The rear wall of a computer case holds the supply, card brackets and a 92 mm fan; 60,000 a year. From mid-width (x), the front wall's face (y) and the table (z), its outer face is at y 354.4, between z 6.6 and 417.4 and rails 166.8 mm apart; neighbours' 3.4 mm holes are at y 346.9 (rails z 15, 396; floor x ±40) and at x 77.4, z 96.7, 175 and 300. The 150 x 86 mm supply stands on z 327.5 with screws at x ±69, z 333.5, x -69, z 397.5 and x 45, z 407.5; the port shield needs 44.45 x 158.75 mm from x 24, z 160.5; seven card openings, 89.9 x 12.06, centre on x 15.3, z 25.6 to 147.5, their tabs screwed (6-32) against x -39.8, 9.2 above each centre at y 358.9; M3 screws enter at x ±78.3, z 54.5 and 358.5, and x -61.8, z 90.

Nearly everything here is fixed by standards, so the work lies in making it all from one sheet. That sheet is 0.6 mm galvanised steel, left bare for the earth. A progressive die feeds it along its height, so the 15 mm side flanges stay whole.

The card tabs need a face at right angles to the wall. A shelf 11 mm deep is bent outward from its own window. The slot covers are not separate parts: each blank hangs on two bridges 2 mm wide, and the builder breaks it out. A 25 mm ledge bent in from the supply opening's sill bears the supply's rear end while its screws go in. The supply is 140 mm deep, so its weight lies some 45 mm beyond the ledge; a flange on the motherboard tray bears one side, and a hand must steady the supply until the screws hold.

Threads are formed as collars, which saves nuts. They are only 1.3 mm long, giving 1.6 turns of 6-32 or 2.6 of M3, so they will not stand heavy tightening. The fan grille has 5.5 mm holes at 7 mm pitch.

CAD program (FreeCAD, mm):

```python
"""Rear wall."""

import FreeCAD as App
import Part
from FreeCAD import Vector
from math import hypot, radians, sin

SIDES = (-1, 1)
DEPTH = 355
TOP_Z = 418
STEP_Z = 405
FLOOR_Z = 6  # underside of the floor
T, BEND_R = 0.6, 0.6  # sheet and inner bend radius
BEND = BEND_R + T  # a bend ends this far from the outer corner
RAIL_X = 84
WALL_X, REAR_Y, FLANGE = RAIL_X - T, DEPTH - T, 15
WALL_Z = (FLOOR_Z + T, TOP_Z - T)
RIVET_HOLE = 3.4
RIVET_IN = 7.5
RAIL_RIVETS_Z = (FLOOR_Z + 9, STEP_Z - 9)
FLOOR_RIVETS = [(s * 40, REAR_Y - RIVET_IN) for s in SIDES]
THREAD = 3.5
SCREW_HOLE = 4
COLLAR_H = 0.7
M3 = 3
FAN_SQUARE, FAN_HOLE, GRILLE_R, GRILLE_D, GRILLE_PITCH = 82.5, 5, 44, 5.5, 7  # 92 mm fan
REAR_FAN = (-32, 265)
TRAY_X = 72.6
STANDOFF = 6.35
BOARD_FACE = TRAY_X - STANDOFF - 1.57
DATUM_Z = 28.5
PORT_WINDOW, PORT_CORNER = (44.45, 158.75), (BOARD_FACE + 3.8, DATUM_Z + 131.98)
CARRIER_GAP = 20
SLOT_PITCH, SLOT = 20.32, (89.9, 12.06)
SLOTS_Z = [DATUM_Z + 119 - k * SLOT_PITCH for k in range(7)]
SHELF_X, SHELF_W, SHELF_Z = BOARD_FACE - 104.5, 11, (18, 162)
CARD_SCREWS = [(REAR_Y - T + 5.08, z + 9.2) for z in SLOTS_Z]
CLAMP_SCREW = (SHELF_X - 22, sum(SHELF_Z) / 2)
TRAY_RIVET_X = 77.4
TRAY_REAR_Z = (SLOTS_Z[3] + SLOT_PITCH / 2, 175, 300)
SUPPLY_Z = 327.5
SUPPLY_SCREWS = [(x, SUPPLY_Z + z) for x, z in ((69, 6), (-69, 6), (-69, 70), (45, 80))]
COVER_Z = 206.5
THUMB_X, THUMB_ROW = 78.3, 152
THUMBSCREWS = [(s * THUMB_X, COVER_Z + k * THUMB_ROW) for s in SIDES for k in SIDES]
REAR_COLLARS = THUMBSCREWS + [CLAMP_SCREW]
CUT = 3  # depth of the cuts, which start 1 mm behind the wall

XY = App.Rotation()
YZ = App.Rotation(Vector(1, 1, 1), 120)  # turns x to y, y to z and z to x
RIGHT, FRONT, UP = Vector(1, 0, 0), Vector(0, -1, 0), Vector(0, 0, 1)


def at_x(x, places):
    """Points from pairs of y and z."""
    return [Vector(x, v, w) for v, w in places]


def at_y(y, places):
    """Points from pairs of x and z."""
    return [Vector(u, y, w) for u, w in places]


def pins(points, d, length, axis):
    return [Part.makeCylinder(d / 2, length, p, axis) for p in points]


def wall_pins(places, d):
    """Cutters for round holes through the wall."""
    return pins(at_y(REAR_Y + 1, places), d, CUT, FRONT)


def wall_block(width, height):
    """Cutter through the wall, centred on x = 0 and z = 0."""
    return Part.makeBox(width, CUT, height, Vector(-width / 2, REAR_Y + 1 - CUT, -height / 2))


def bent(plane, line, span):
    """Sheet with a square bend on the given middle line, over span along the plane's axis, with round free corners."""
    start, corner, end = (plane.multVec(Vector(p[0], p[1], span[0])) for p in line)
    a = (start - corner).normalize() * (T / 2)
    b = (end - corner).normalize() * (T / 2)
    length = plane.multVec(Vector(0, 0, span[1] - span[0]))
    outline = [start - b, corner - a - b, end - a, end + a, corner + a + b, start + b]
    strip = Part.Face(Part.makePolygon(outline + outline[:1])).extrude(length)
    for middle, radius in (
        (corner - a - b + length * 0.5, BEND),
        (corner + a + b + length * 0.5, BEND_R),
        (end, 1.5),
        (end + length, 1.5),
    ):
        edge = min(strip.Edges, key=lambda e: e.CenterOfMass.distanceToPoint(middle))
        strip = strip.makeFillet(radius, [edge])
    return strip


def collars(body, points, axis, d):
    """Tapped collars that rise from the given points along the axis."""
    body = body.fuse(pins(points, d + T, COLLAR_H, axis))
    return body.cut(pins([p - axis * 2 for p in points], d, 4, axis))


def staggered(pitch, columns, rows):
    """Centred rows of holes; every second row has one hole less."""
    return [
        ((i - (columns - 1 - j % 2) / 2) * pitch[0], (j - (rows - 1) / 2) * pitch[1])
        for j in range(rows)
        for i in range(columns - j % 2)
    ]


y, z = REAR_Y - T / 2, SUPPLY_Z
low, high = WALL_Z

# The pan of the wall; its side flanges run unbroken from floor to top
rear = Part.makeBox(
    2 * (WALL_X - BEND), T, high - low - 2 * BEND, Vector(BEND - WALL_X, REAR_Y - T, low + BEND)
)
for s in SIDES:
    x = s * (WALL_X - T / 2)
    rear = rear.fuse(bent(XY, [(0, y), (x, y), (x, REAR_Y - FLANGE)], (low + 2, high - 2)))
# The strip's carrier passes between the two spans of the floor and top flanges
for edge_z in (low + T / 2, high - T / 2):
    for span in ((6 - WALL_X, -CARRIER_GAP / 2), (CARRIER_GAP / 2, WALL_X - 6)):
        rear = rear.fuse(bent(YZ, [(y, COVER_Z), (y, edge_z), (REAR_Y - FLANGE, edge_z)], span))
rear = rear.removeSplitter()
rail_rivets = at_x(-WALL_X - 1, [(REAR_Y - RIVET_IN, v) for v in RAIL_RIVETS_Z])
rear = rear.cut(pins(rail_rivets, RIVET_HOLE, 2 * WALL_X + 2, RIGHT))
rear = rear.cut(pins([Vector(u, v, FLOOR_Z) for u, v in FLOOR_RIVETS], RIVET_HOLE, 2, UP))

# Supply opening, with a ledge bent in from its sill
opening = [
    (-57, 1), (-52, 1), (-52, -2), (-50, -2), (-50, -BEND), (10, -BEND), (10, -2), (12, -2), (12, 1), (57, 1),
    (72, 16), (72, 82), (57, 82), (52, 74), (41, 74), (36, 82), (-62, 82), (-62, 66), (-72, 60), (-72, 16),
]
outline = at_y(REAR_Y + 1, [(u, z + v) for u, v in opening])
rear = rear.cut(Part.Face(Part.makePolygon(outline + outline[:1])).extrude(FRONT * CUT))
rear = rear.fuse(bent(YZ, [(y, z - 5), (y, z - T / 2), (y - 25, z - T / 2)], (-50, 10)))
rear = rear.cut(wall_pins(SUPPLY_SCREWS, SCREW_HOLE))

# Port window
window = wall_block(*PORT_WINDOW)
window = window.makeFillet(0.5, [e for e in window.Edges if abs(e.Curve.Direction.y) > 0.5])
rear = rear.cut(
    window.translated(
        Vector(PORT_CORNER[0] - PORT_WINDOW[0] / 2, 0, PORT_CORNER[1] + PORT_WINDOW[1] / 2)
    )
)

# Fan grille and fan screws
fan_x, fan_z = REAR_FAN
holes = [
    p for p in staggered((GRILLE_PITCH, GRILLE_PITCH * sin(radians(60))), 15, 17) if hypot(*p) < GRILLE_R
]
rear = rear.cut(wall_pins([(fan_x + u, fan_z + v) for u, v in holes], GRILLE_D))
fan_screws = [(fan_x + s * FAN_SQUARE / 2, fan_z + k * FAN_SQUARE / 2) for s in SIDES for k in SIDES]
rear = rear.cut(wall_pins(fan_screws, FAN_HOLE))

# Break-out slot blanks, each hanging on two bridges
slit, bridge = 1.2, 1
blank = (
    wall_block(*SLOT)
    .cut(wall_block(SLOT[0] - 2 * slit, SLOT[1] - 2 * slit))
    .cut(wall_block(SLOT[0] + 1, 2 * bridge))
)
rear = rear.cut([blank.translated(Vector(SHELF_X + 10.16 + SLOT[0] / 2, 0, v)) for v in SLOTS_Z])

# Screw shelf, bent outward from its window
rear = rear.cut(
    Part.makeBox(
        SHELF_W + 3 + BEND + 1,
        2,
        SHELF_Z[1] - SHELF_Z[0] + 4,
        Vector(SHELF_X - SHELF_W - 3, y - 1, SHELF_Z[0] - 2),
    )
)
rear = rear.fuse(
    bent(XY, [(SHELF_X + 5, y), (SHELF_X + T / 2, y), (SHELF_X + T / 2, REAR_Y + SHELF_W)], SHELF_Z)
)
rear = collars(rear, at_x(SHELF_X + T, CARD_SCREWS), RIGHT, THREAD)
rear = collars(rear, at_y(REAR_Y - T, REAR_COLLARS), FRONT, M3)
rear = rear.cut(wall_pins([(TRAY_RIVET_X, v) for v in TRAY_REAR_Z], RIVET_HOLE))

result = rear.removeSplitter()
Part.show(result)
```
